Datum: x rearward from the cage stop, y from the centreline, z from the shell's underside; mm.
- Job: frame of a plug-in fibre transceiver.
- A sheet sleeve slides on from the rear to x 0.1; inside it is 13.15 wide, z 0.2 to 8.35. Its front has sprung fingers; behind x 16.2 its top edges turn down as lips to z 7.55, 5.3 from the centreline. Two side tabs, 1.1 wide at z 5.15, are then pressed in by 0.5; they end at x 19.6 and keep it from sliding off. The host's connector enters below, behind x 37.1.
- LC port: 4.69 square, axis y 3.125, z 3.7; catch at x −3.5.
- Receptacle on that axis: nozzle 2.9 across, then flange 4.0, x 6.4 to 7.4, then neck 3.2; pushed rearward by the plug.
- Board: 12.6 wide, top at z 3.25, M1.6 screw at (24.6, −2.3); 40 N forward.
- Clamp: seat z 3.15, M1.6 screw at (6.8, −2.6).
- Latch: two 1.2 stubs at x −2.1, z −0.6, y 5.4 to 6.7; 90 N rearward in all.
- Latch's return spring: upright coil, 2.2 across, at (3.0, −2.6); its upper end bears at z 6.9.
- Wire handle, 1.0 thick: hinge x −5.4, z −0.1, swings 90°. Its grip, 2.2 thick, lies at x −4.5, z 9.6 when shut, and clicks behind a ridge on the nose.
- 0 to 70 °C; 200,000 a year.

The frame has to locate many small pieces from one datum and screen them, so it is a nickel-plated zinc die casting, tapped after plating.

The sleeve closes the sides, so the casting is mainly a roof, 1.05 thick, with everything hanging below it. Most features then draw straight down; slides form the port and the hooks.

The latch hooks open forward, and their backs are the cage stop. Each takes 45 N at 1.25 below the nose, on a root 2.55 long and 1.25 thick: 45 × 1.25 / 1.35 gives about 40 MPa.

The handle's seats are cast open and staked over the wire until the mouth is 0.6, narrower than the 1.0 wire. A rib between them stops the crank at 90°.

Two pillars key the board against its 40 N, and a beam beside the optics stiffens the roof. The flange lies on the rear wall of its groove, which takes the plug's push. Behind the sleeve's front walls the frame is eased by 0.1, so that they can flex.

CAD program (FreeCAD, mm):

```python
"""Body, with the bail's two seats staked shut. They are cast open (seats_staked = False), with ears that are rolled over the wire once it lies in them."""

from math import cos, dist, radians, tan

import FreeCAD as App
import Part
from FreeCAD import Vector

WIDTH, HEIGHT, LENGTH = 13.55, 8.55, 47.5
OPEN_X = LENGTH - 10.4
CARD_T = 1.0
CARD_Z = 2.25
PORT, PORT_Y, AXIS_Z = 4.69, 6.25 / 2, 3.7
STUB_X = LENGTH - 41.1
CATCH_X, PORT_END = STUB_X - 9.9, STUB_X - 1.2
EAR_W, LEDGE_Z, LEVER_W = 4.4, 6.9, 3.2
EAR_Z, EAR_END, LEVER_END = 7.75, -0.7, CATCH_X + 0.2
NOSE_X, NOSE_W, NOSE_Z, NOSE_TOP, NOSE_R = -7.6, 13.6, 0.65, 8.4, 0.3
SCOOP_AT, SCOOP_R = (-7.9, 8.3), 1.9
BLANK_HOLE, BLANK_DEPTH = 2.2, 3.0
TOP_Z, PAD_W, SHOULDER_X, SHOULDER_Z = 7.9, 10.3, 15.0, 7.55
COLLAR_X, COLLAR_Z = 3.0, 8.1
EASE, EASE_END = 0.1, 9.5  # room behind the cover's walls, so that they give with their fingers
FLOOR_Z, ROOF_Z, SEAT_Z, BULKHEAD_END = 0.25, 6.85, 3.15, 8.6
RAIL_X, RAIL_Y, END_WALL = 19.7, 5.6, 1.1
BEAM_Y, BEAM_Z, BEAM_END = -5.0, 4.3, 22.5  # stiffens the roof over the optics
PILLAR_AT, PILLAR = (34.1, 6.3), (1.8, 2.0)
SCREW_AT = (24.6, -2.3)
SCREW_D = 1.6
BOSS_D = 3.4
DRAFT, PORT_DRAFT, INSIDE_R, PLAY = 1.0, 0.5, 0.4, 0.15
SHEET = 0.2
SLIT = 0.3
TAB_X = 17.4
TAB_Z = 5.15
TAB_W = 1.1
TAB_IN = 0.5
WIRE = 1.0
SWING = 90
BAIL_X = -5.4
BAIL_Z = -0.1
BAIL_TOP = (-4.5, 9.6)
CRANK = 1.1
CRANK_ANGLE = 22
LUG_X, LUG_END, LUG_Y, LUG_W, LUG_Z = -7.0, -3.9, 3.35, 1.95, -1.1
SEAT_MOUTH, SEAT_EAR = 0.6, (0.5, 0.33)
GRIP_W = 2.2
RIDGE_L, RIDGE_R, DETENT = 2.8, 0.6, 0.25  # the wire loop springs up by DETENT, at 75 N/mm: about 6 N at the grip
RIDGE_Z = BAIL_Z + dist(BAIL_TOP, (BAIL_X, BAIL_Z)) - GRIP_W / 2 + DETENT - RIDGE_R
STOP_X = BAIL_X - CRANK * cos(radians(CRANK_ANGLE + SWING)) + WIRE / 2
PIVOT_X = -2.1
PIVOT_Z = -0.6
STUB_D = 1.2
END_PLAY = 0.1
HOOK_Y, HOOK_Z, JAW_X = 5.55, -1.85, -2.55
SPRING_AT = (3.0, -2.6)
PIP_D = 1.4
PIP_H = 0.8
CLAMP_AT = (6.8, -2.6)
NOZZLE_D = 2.9
FLANGE_D = 4.0
FLANGE_L = 1.0
NECK_D = 3.2
SPINE_W = WIDTH - 2 * SHEET
PORT_FLOOR = AXIS_Z - PORT / 2
CARD_TOP = CARD_Z + CARD_T
SIDES = (1, -1)
CRADLE = [(PORT_END - 0.1, STUB_X, NOZZLE_D), (STUB_X - 0.1, STUB_X + FLANGE_L, FLANGE_D), (STUB_X + FLANGE_L, BULKHEAD_END + 0.3, NECK_D)]
TAPPED = [(*SCREW_AT, CARD_TOP), (*CLAMP_AT, SEAT_Z)]


def block(x0, x1, y0, y1, z0, z1):
    """A box by its limits."""
    return Part.makeBox(x1 - x0, y1 - y0, z1 - z0, Vector(x0, y0, z0))


def along_x(outline, x0, x1):
    """A prism along x, by its outline in y and z."""
    points = [Vector(x0, y, z) for y, z in outline]
    return Part.Face(Part.makePolygon(points + points[:1])).extrude(Vector(x1 - x0, 0, 0))


def along_y(outline, y0, y1):
    """A prism along y, by its outline in x and z."""
    points = [Vector(x, y0, z) for x, z in outline]
    return Part.Face(Part.makePolygon(points + points[:1])).extrude(Vector(0, y1 - y0, 0))


def rod(x, z, radius, reach):
    """A cylinder along y, with the given reach to both sides."""
    return Part.makeCylinder(radius, 2 * reach, Vector(x, -reach, z), Vector(0, 1, 0))


def slot(start, end, radius, depth):
    """A slot by the centres of its round ends, extruded along the vector depth."""
    along = (end - start).normalize() * radius
    across = along.cross(depth).normalize() * radius
    outline = [
        Part.Arc(start + across, start - along, start - across),
        Part.LineSegment(start - across, end - across),
        Part.Arc(end - across, end + along, end + across),
        Part.LineSegment(end + across, start + across),
    ]
    return Part.Face(Part.Wire([curve.toShape() for curve in outline])).extrude(depth)


def drafted(plane, u0, u1, v0, v1, depth, draft):
    """A block that starts on the workplane with the given limits, and widens by its draft."""
    spread = abs(depth) * tan(radians(draft))
    near, far = [
        Part.makePolygon([
            Vector(u0 - s, v0 - s, w), Vector(u1 + s, v0 - s, w), Vector(u1 + s, v1 + s, w),
            Vector(u0 - s, v1 + s, w), Vector(u0 - s, v0 - s, w),
        ])
        for s, w in ((0, 0), (spread, depth))
    ]
    solid = Part.makeLoft([near, far], True)
    solid.Placement = plane
    return solid


def rounded(x0, x1, y0, y1, z0, z1, draft, radius):
    """A block with round corners that has the given limits at z0, and widens upwards by its draft."""
    spread = (z1 - z0) * tan(radians(draft))
    lengthwise = along_y([(x0, z0), (x1, z0), (x1 + spread, z1), (x0 - spread, z1)], y0 + radius, y1 - radius)
    crosswise = along_x([(y0, z0), (y1, z0), (y1 + spread, z1), (y0 - spread, z1)], x0 + radius, x1 - radius)
    centres = [
        Vector(x1 - radius, y1 - radius, z0), Vector(x0 + radius, y1 - radius, z0),
        Vector(x0 + radius, y0 + radius, z0), Vector(x1 - radius, y0 + radius, z0),
    ]
    up = Vector(0, 0, 1)
    corners = [
        Part.makeCone(radius, radius + spread, z1 - z0, centre, up, 90).rotated(centre, up, 90 * turn)
        for turn, centre in enumerate(centres)
    ]
    return lengthwise.multiFuse([crosswise] + corners).removeSplitter()


def level(z):
    """The x-y plane at z."""
    return App.Placement(Vector(0, 0, z), App.Rotation())


def other_side(shape):
    """The shape, mirrored in the x-z plane."""
    return shape.mirror(Vector(0, 0, 0), Vector(0, 1, 0))


def edges_at(shape, x=None, y=None, z=None):
    """The edges whose ends both lie at the given coordinates."""
    return [
        edge for edge in shape.Edges
        if all(
            limit is None or abs(value - limit) < 0.001
            for v in edge.Vertexes for value, limit in zip((v.X, v.Y, v.Z), (x, y, z))
        )
    ]


def port_core():
    """The room that the front slide leaves: the LC port's mouth with its ledges, and the blank side's hole."""
    cores = [block(CATCH_X, LEVER_END, PORT_Y - LEVER_W / 2, PORT_Y + LEVER_W / 2, LEDGE_Z, HEIGHT)]
    mouth = App.Placement(Vector(CATCH_X, 0, 0), App.Rotation(Vector(1, 1, 1), 120))  # x runs along y, and y along z
    for width, bottom, top in ((PORT, PORT_FLOOR, PORT_FLOOR + PORT), (EAR_W, AXIS_Z, LEDGE_Z), (LEVER_W, AXIS_Z, HEIGHT)):
        cores.append(drafted(mouth, PORT_Y - width / 2, PORT_Y + width / 2, bottom, top, NOSE_X - CATCH_X, PORT_DRAFT))
    blank_end = BLANK_HOLE / 2 - BLANK_DEPTH * tan(radians(2 * DRAFT))
    cores.append(Part.makeCone(BLANK_HOLE / 2, blank_end, BLANK_DEPTH, Vector(NOSE_X, -PORT_Y, AXIS_Z), Vector(1, 0, 0)))
    return cores


seats_staked = True

foot = SPINE_W / 2 - ROOF_Z * tan(radians(DRAFT))
wall_y = PORT_Y + PORT / 2

# Spine inside the cover: neck, optics bay, board rails, and the roof over the host's connector
body = along_y(
    [(0, FLOOR_Z), (BULKHEAD_END, FLOOR_Z), (BULKHEAD_END + 0.15, ROOF_Z), (RAIL_X - 0.06, ROOF_Z), (RAIL_X, CARD_TOP),
     (OPEN_X - 0.1, CARD_TOP), (OPEN_X, ROOF_Z), (LENGTH, ROOF_Z), (LENGTH, TOP_Z), (0, TOP_Z)],
    -SPINE_W / 2, SPINE_W / 2,
)
body = body.cut(rounded(RAIL_X - 1, OPEN_X - END_WALL, -RAIL_Y, RAIL_Y, CARD_TOP, ROOF_Z, -DRAFT, 0.5))
body = body.cut(block(OPEN_X - 2, OPEN_X, 0.5 - RAIL_Y, RAIL_Y - 0.5, CARD_TOP, CARD_TOP + 0.3))

# Pillars that key the board and carry the cover's floor, and the screw boss
for s in SIDES:
    x, y = PILLAR_AT[0], s * PILLAR_AT[1]
    body = body.fuse(
        rounded(x - PILLAR[0] / 2, x + PILLAR[0] / 2, y - PILLAR[1] / 2, y + PILLAR[1] / 2, FLOOR_Z, ROOF_Z, DRAFT, 0.45)
    )
boss = Part.makeCone(BOSS_D / 2, BOSS_D / 2 + 0.1, ROOF_Z - CARD_TOP, Vector(*SCREW_AT, CARD_TOP))
body = body.fuse(boss).removeSplitter()
bay_edges = [
    edge for edge in edges_at(body, z=ROOF_Z)
    if RAIL_X < edge.CenterOfMass.x < OPEN_X - 1 and abs(edge.CenterOfMass.y) < RAIL_Y
]
body = body.makeFillet(INSIDE_R, bay_edges)

# Beam from the bulkhead to the near rail, with a pocket for the cover's tab
beam = drafted(level(BEAM_Z), BULKHEAD_END, BEAM_END, -SPINE_W / 2, BEAM_Y, ROOF_Z - BEAM_Z, DRAFT)
pocket = drafted(level(BEAM_Z), TAB_X - SLIT, RAIL_X, -WIDTH, TAB_IN + 0.05 - SPINE_W / 2, ROOF_Z - BEAM_Z, -DRAFT)
body = body.fuse(beam.cut(pocket))
body = body.fuse(block(TAB_X - SLIT, RAIL_X, -SPINE_W / 2, BEAM_Y, TAB_Z + TAB_W / 2 + SLIT, TOP_Z))

# The cover's walls bear on the roof's edges, whose rear corners lead it on
half = [(foot - 0.25, FLOOR_Z), (foot, FLOOR_Z + 0.25), (SPINE_W / 2, ROOF_Z), (SPINE_W / 2, TOP_Z)]
eased, bearing = [
    along_x([(y - ease, z) for y, z in half] + [(ease - y, z) for y, z in half[::-1]], x, LENGTH)
    for x, ease in ((0, EASE), (EASE_END, 0))
]
body = body.common(eased.fuse(bearing).removeSplitter()).removeSplitter()
body = body.makeChamfer(0.4, [edge for s in SIDES for edge in edges_at(body, x=LENGTH, y=s * SPINE_W / 2)])

# Shoulders under the cover's lips, and the collar under its front fingers
shoulder = block(SHOULDER_X, LENGTH, PAD_W / 2, WIDTH, SHOULDER_Z, SHOULDER_Z + 1)
body = body.cut(shoulder).cut(other_side(shoulder))
collar_y = SPINE_W / 2 - EASE
collar_top = collar_y - (COLLAR_Z - TOP_Z) / tan(radians(55))
body = body.fuse(
    along_x([(-collar_y, TOP_Z), (collar_y, TOP_Z), (collar_top, COLLAR_Z), (-collar_top, COLLAR_Z)], 0, COLLAR_X)
)

# Nose, with a finger scoop under the bail; its lower edge clears the wire's bends
nose = block(NOSE_X, 0, -NOSE_W / 2, NOSE_W / 2, NOSE_Z, NOSE_TOP)
nose = nose.makeFillet(NOSE_R, [edge for s in SIDES for edge in edges_at(nose, y=s * NOSE_W / 2, z=NOSE_TOP)])
nose = nose.makeChamfer(NOSE_R, edges_at(nose, x=NOSE_X, z=NOSE_Z))
scoop = slot(
    Vector(SCOOP_AT[0], -WIDTH, SCOOP_AT[1]), Vector(SCOOP_AT[0], -WIDTH, HEIGHT), SCOOP_R, Vector(0, 2 * WIDTH, 0)
)
body = body.fuse(nose.cut(scoop))

# Detent ridge under the grip
body = body.fuse(rod(BAIL_X, RIDGE_Z, RIDGE_R, RIDGE_L / 2))

# Hooks for the latch's stubs; their backs are the module's stop
jaw_end = Vector(PIVOT_X + (END_PLAY - PLAY) / 2, -WIDTH, PIVOT_Z + 0.05)
jaw = slot(jaw_end - Vector(2, 0, 0), jaw_end, (STUB_D + PLAY) / 2, Vector(0, 2 * WIDTH, 0))
hook = block(JAW_X, 0, HOOK_Y, NOSE_W / 2, HOOK_Z, NOSE_Z)
hook = hook.makeFillet(1.2, edges_at(hook, x=0, z=HOOK_Z))
hook = hook.makeFillet(0.4, edges_at(hook, x=JAW_X, z=HOOK_Z))
hook = hook.cut(jaw)
body = body.fuse(hook).fuse(other_side(hook))

# Seats that hold the bail all round, and the rib that stops its crank
seat = block(LUG_X, LUG_END, LUG_Y, LUG_Y + LUG_W, LUG_Z, NOSE_Z)
seat = seat.makeFillet(0.3, edges_at(seat, x=LUG_X, z=LUG_Z) + edges_at(seat, x=LUG_END, z=LUG_Z))
if not seats_staked:
    ear_x = (WIRE + PLAY) / 2 + SEAT_EAR[0]
    seat = seat.fuse(block(BAIL_X - ear_x, BAIL_X + ear_x, LUG_Y, LUG_Y + LUG_W, LUG_Z - SEAT_EAR[1], LUG_Z + SEAT_EAR[1]))
mouth_w = SEAT_MOUTH if seats_staked else WIRE + PLAY
seat = seat.cut(rod(BAIL_X, BAIL_Z - 0.05, (WIRE + PLAY) / 2, WIDTH))
seat = seat.cut(block(BAIL_X - mouth_w / 2, BAIL_X + mouth_w / 2, 0, WIDTH, BAIL_Z - 2.05, BAIL_Z - 0.05))
body = body.fuse(seat).fuse(other_side(seat))
body = body.fuse(
    along_y([(STOP_X - 0.3, NOSE_Z), (STOP_X, LUG_Z), (LUG_END, LUG_Z), (LUG_END, NOSE_Z)], -LUG_Y, LUG_Y)
)

# LC port: behind its ledges it is cored from below, as is the blank side
for core in port_core():
    body = body.cut(core)
for end, width, top in ((PORT_END, PORT, PORT_FLOOR + PORT), (PORT_END, EAR_W, LEDGE_Z), (EAR_END, PORT, EAR_Z)):
    body = body.cut(drafted(level(top), CATCH_X, end, PORT_Y - width / 2, PORT_Y + width / 2, SEAT_Z - top, PORT_DRAFT))
blank_side = rounded(CATCH_X, PORT_END, -wall_y, PORT - wall_y, SEAT_Z, LEDGE_Z, -2 * DRAFT, 2 * INSIDE_R)
body = body.cut(blank_side.makeFillet(INSIDE_R, edges_at(blank_side, z=LEDGE_Z)))

# The spring's pip, and room for latch and retainer
pip = Part.makeCone(PIP_D / 2 - 0.1, PIP_D / 2, 2 * PIP_H, Vector(*SPRING_AT, LEDGE_Z - 2 * PIP_H))
body = body.fuse(pip)
body = body.cut(
    drafted(level(SEAT_Z), CATCH_X - 0.03, BULKHEAD_END + 1, -wall_y - 0.03, wall_y + 0.03, FLOOR_Z - SEAT_Z, PORT_DRAFT)
)

# Cradle: nozzle and neck are pressed into their seats, and the flange lies on its groove's rear wall
for (x0, x1, d), room in zip(CRADLE, (0, 0.2, 0)):
    width = d + room + 0.05
    upper = Vector(x0, PORT_Y, AXIS_Z + (d + room - width) / 2)
    body = body.cut(slot(upper, upper - Vector(0, 0, 2 * d - width), width / 2, Vector(x1 - x0, 0, 0)))

# M1.6 for the screws of board and retainer
for x, y, z in TAPPED:
    body = body.cut(Part.makeCylinder(SCREW_D / 2, TOP_Z - z, Vector(x, y, z)))

result = body.removeSplitter()
Part.show(result)
```
